After its final test, each current transformer gets a mark that the switchgear fitter can see from above and from the side. It goes on a sloping flat at the upper corner of the resin body, 43 mm along the slope and 53 mm wide, with its centre 3 mm above the middle of the slope. The flat is smooth and drafted by half a degree. The cubicle is indoors, sometimes damp, and reaches 50 °C. The need is 6,000 a year, put on by hand.

A round mark has no right way up and no corners to lift, which suits quick application by hand.

Its diameter of 24 mm leaves more than 6 mm of slope above it when it is centred 3 mm high, so a slightly crooked placing stays on the flat.

The material is self-adhesive white polyester film, 0.2 mm thick, which damp does not swell and which follows the surface closely. It is cut on a steel-rule die.

The part in CadQuery (millimetres):

```python
"""Sticker."""

import cadquery as cq

FILM = 0.2
STICKER_D = 24

result = cq.Workplane("XY").circle(STICKER_D / 2).extrude(FILM)
```
